A 4.2 kg battery slides into a robot's chest on rails. On each side, one of these pieces must stop it from lifting. Datum: the inner face of the chest's side plate (y = 0, inward positive), with z = 0 just above the battery, in mm.

Requirements:
- The battery's side is at y 22. Its top is 0.4 below z 0 and is 100 long.
- The side plate has holes for two M4 screws, 56 apart at z 11, which need 8.5 of thread.
- A window in the side plate, 80 wide, reaches up to z 3.6 behind the piece. A shoulder drive lies over the piece, from z 18.6 up.
- The battery must slide in and out underneath with the piece in place.
- Load: a fall at 10 g lifts the battery with 412 N, shared by the two sides.
- Dry interior.
- 120 a year.

The gap of 22 mm between plate and battery makes this a short bracket. A tongue reaches to y 30 and overlaps the battery by 8 mm. Its underside is flat at z 0, so the battery slides below it with 0.4 mm to spare.

In the fall each side takes 206 N. At worst this acts on the tongue's tip, 17 mm from its root: 3.5 N m. The tongue is 84 mm long and 5 mm thick, a modulus of 350 mm³, so it sees 10 MPa. That is little for 6061-T6.

Behind the tongue the piece thickens to a bar, 13 mm deep and 16 mm high. The depth is for the M4 threads: with tap run-out and drill point allowance the holes go in 11 mm and leave 2 mm closed. In the fall the bar tips about its top edge, only 5 mm above the screws: 206 N at 30 mm from the plate pulls each of the two screws with 620 N. That is little for an M4.

It is a plain step milled from a block, then drilled from one side and anodised.

The part in CadQuery (millimetres):

```python
"""Battery keeper. y = 0 lies on a side plate, z = 0 over the battery."""

import cadquery as cq

PITCH = {2: 0.4, 2.5: 0.45, 3: 0.5, 4: 0.7, 5: 0.8, 6: 1, 8: 1.25}
KEEPER = (84, 30, 16)
KEEPER_SCREWS = (-28, 28)


def tap(body, plane, places, d, engagement):
    """Blind threads: tapped 1.5 pitches past the screw's tip, and drilled 2 more."""
    depth = engagement + 1.5 * PITCH[d]
    mouths = cq.Workplane(plane).pushPoints(places)
    thread = mouths.circle(d / 2).extrude(-depth)
    drill = mouths.circle((d - PITCH[d]) / 2).extrude(-(depth + 2 * PITCH[d]))
    return body.cut(thread).cut(drill)


length, reach, height = KEEPER
KEEPER_SCREW_Z = height - 5

keeper = (
    cq.Workplane("YZ")
    .polyline([(0, 0), (reach, 0), (reach, 5), (13, 5), (13, height), (0, height)])
    .close()
    .extrude(length / 2, both=True)
)
keeper = tap(keeper, "XZ", [(x, KEEPER_SCREW_Z) for x in KEEPER_SCREWS], 4, 8.5)

result = keeper
```
